Please design the wheel body that carries the rubber tyre of a robot vacuum's drive wheel. Depths run outward from the tyre's gearbox face.

The tyre is 70 mm across and 15 wide, moulded over your part; leave it at least 6 mm of rubber radially and something to hold on to. The steel axle is 7.96 mm round and ends in a 6 mm square from depth 4.6 to 11.1, tapped M3; the square's corners are left round at the axle's diameter. An M3 × 6 pan head screw (head 5.6 × 2.4) comes from outside and mustn't stand proud of the wheel.

The gearbox reaches into the wheel: a skirt 48.4 mm across to depth 3, a bush housing 15.4 mm across to 4.3, and a pin boss within radius 19.2 to 3.4. None may touch.

The wheel carries 10 N, sees 1.3 N m in a jam and takes 50 N knocks. Owners take it off to clean out hair. 400,000 a year.

The wheel has to slip on and off a square without rattling, carry rubber and stay clear of the gearbox inside it. An ABS moulding does all three in one piece.

The rim is 56 mm outside and 51 inside, which leaves 7 mm for the tyre and 1.3 mm round the skirt. It is widest in the middle, where the mould parts. Four notches in each edge, 1.5 mm deep, fill with rubber and key the tyre.

The web lies near the outer face, clear of the gearbox, and six 1.2 mm ribs stiffen it. A 12 mm boss rises to depth 4.9, which leaves 0.6 mm to the bush housing.

The socket is 5.96 mm square, so it grips the axle by 0.04 mm. It is parallel for its deepest 3 mm and drafted above. The screw clamps a 1.5 mm floor against the axle's end, and its head sits flush in a 6.2 mm pocket.

CAD program (FreeCAD, mm):

```python
"""Hub. The origin lies on the axle in the tyre's gearbox face; z points toward the gearbox, so the brief's depths are negative here."""

import FreeCAD as App
import Part
from FreeCAD import Vector
from math import cos, radians, sin, tan


def polar(radius, angle, z=0):
    return Vector(radius * cos(radians(angle)), radius * sin(radians(angle)), z)


def lean(height, angle=1):
    """How far a drafted wall moves over its height."""
    return height * tan(radians(angle))


DRAFT = 1
FINE_DRAFT = 0.6  # ribs and the square socket
LEAD_IN = 0.3
CORNER = 0.5  # inside corners of mouldings
SEAT_GRIP = 3  # the length of a moulded press seat that has no draft
TYRE_W = 15
RIM_IN_R, RIM_R = 25.5, 28
NOTCHES, NOTCH_ANGLE, NOTCH_DEPTH = [26, 154, 206, 334], 23, 1.5  # the tyre keys into both edges of the rim
HUB_WEB, HUB_BOSS_D, HUB_BOSS_TOP = 2, 12, -4.9
HUB_RIBS, HUB_RIB, HUB_RIB_TOP = 6, 1.2, -8
HUB_DISH_R, HUB_DISH = (7, 23), 0.5
AXLE_FOOT = -11.1
SQUARE = 6
SQUARE_GRIP = 0.04
HUB_SCREW_SEAT = -12.6
HUB_SCREW_CLEAR = 3.4
HUB_SCREW_POCKET = 6.2

ORIGIN, UP = Vector(0, 0, 0), Vector(0, 0, 1)


def sector(inner, outer, start, end, z):
    return Part.Face(Part.Wire([
        Part.makeCircle(outer, Vector(0, 0, z), UP, start, end),
        Part.makeLine(polar(outer, end, z), polar(inner, end, z)),
        Part.makeCircle(inner, Vector(0, 0, z), UP, start, end),
        Part.makeLine(polar(inner, start, z), polar(outer, start, z)),
    ]))


def rectangle(x_min, x_max, y_min, y_max, z):
    corners = [(x_min, y_min), (x_max, y_min), (x_max, y_max), (x_min, y_max), (x_min, y_min)]
    return Part.makePolygon([Vector(x, y, z) for x, y in corners])


def rounded_square(size, radius, z):
    half = size / 2
    centre = half - radius
    side = [
        Part.makeCircle(radius, Vector(centre, centre, z), UP, 0, 90),
        Part.makeLine(Vector(centre, half, z), Vector(-centre, half, z)),
    ]
    return Part.Wire([edge.rotated(ORIGIN, UP, angle) for angle in (0, 90, 180, 270) for edge in side])


def post(diameter, start, end, draft=DRAFT):
    """A round boss or core pin of that diameter at height start; it narrows by the draft toward end."""
    height = abs(end - start)
    foot, way = Vector(0, 0, start), Vector(0, 0, 1 if end > start else -1)
    if not draft:
        return Part.makeCylinder(diameter / 2, height, foot, way)
    return Part.makeCone(diameter / 2, diameter / 2 - lean(height, draft), height, foot, way)


def edges_at(shape, z):
    """The edges that lie at height z."""
    return [e for e in shape.Edges if all(abs(v.Z - z) < 0.01 for v in e.Vertexes)]


def revolved(points):
    """The solid of a closed profile of (radius, height) points."""
    profile = Part.makePolygon([Vector(r, 0, z) for r, z in points + points[:1]])
    return Part.Face(profile).revolve(ORIGIN, UP, 360)


def ring(inner, outer, start, end):
    """A groove or wall between two radii, from height start, with draft on both sides."""
    slope = lean(abs(end - start))
    return revolved([(inner, start), (outer, start), (outer - slope, end), (inner + slope, end)])


def rim_body():
    """The hub's outside: a drum, widest in the middle."""
    middle, crown = -TYRE_W / 2, RIM_R + lean(TYRE_W / 2)
    return revolved([(0, 0), (RIM_R, 0), (crown, middle), (RIM_R, -TYRE_W), (0, -TYRE_W)])


def rim_keys():
    """Notches in both edges of the rim, which the tyre fills."""
    keys = []
    for angle in NOTCHES:
        for z, depth in ((0, -NOTCH_DEPTH), (-TYRE_W, NOTCH_DEPTH)):
            outline = sector(RIM_IN_R - lean(NOTCH_DEPTH), RIM_R + 0.5, angle - NOTCH_ANGLE / 2, angle + NOTCH_ANGLE / 2, z)
            keys.append(outline.extrude(Vector(0, 0, depth)))
    return keys


def make_hub():
    web = HUB_DISH + HUB_WEB - TYRE_W
    bore = post(2 * RIM_IN_R, 0, web)
    bore = bore.makeFillet(2 * CORNER, edges_at(bore, web))
    hub = rim_body().cut(bore)
    hub = hub.cut(ring(*HUB_DISH_R, -TYRE_W, HUB_DISH - TYRE_W))
    hub = hub.cut(rim_keys())
    hub = hub.fuse(post(HUB_BOSS_D, HUB_BOSS_TOP, web, -DRAFT)).removeSplitter()
    boss_foot = min(edges_at(hub, web), key=lambda e: e.Length)
    hub = hub.makeFillet(2 * CORNER, [boss_foot])

    inner, outer = HUB_BOSS_D / 2 - 1, RIM_IN_R + 1
    slope = lean(HUB_RIB_TOP - web, FINE_DRAFT)
    rib = Part.makeLoft([
        rectangle(inner, outer, -HUB_RIB / 2, HUB_RIB / 2, web),
        rectangle(inner + slope, outer - slope, -HUB_RIB / 2 + slope, HUB_RIB / 2 - slope, HUB_RIB_TOP),
    ], True, True)
    hub = hub.multiFuse([rib.rotated(ORIGIN, UP, i * 360 / HUB_RIBS) for i in range(HUB_RIBS)]).removeSplitter()

    # the square socket grips the axle without play; the screw clamps its floor
    size, radius = SQUARE - SQUARE_GRIP, 0.4
    grip = AXLE_FOOT + SEAT_GRIP
    slope = lean(HUB_BOSS_TOP - grip, FINE_DRAFT)
    seat = Part.Face(rounded_square(size, radius, AXLE_FOOT)).extrude(Vector(0, 0, SEAT_GRIP))
    mouth = Part.makeLoft([
        rounded_square(size, radius, grip),
        rounded_square(size + 2 * slope, radius + slope, HUB_BOSS_TOP),
    ], True, True)
    hub = hub.cut([seat, mouth])
    hub = hub.makeChamfer(LEAD_IN, [e for e in edges_at(hub, HUB_BOSS_TOP) if e.Length < SQUARE])
    return hub.cut([
        post(HUB_SCREW_CLEAR, AXLE_FOOT, HUB_SCREW_SEAT, 0),
        post(HUB_SCREW_POCKET, HUB_SCREW_SEAT, -TYRE_W, -DRAFT),
    ])


result = make_hub()
Part.show(result)
```
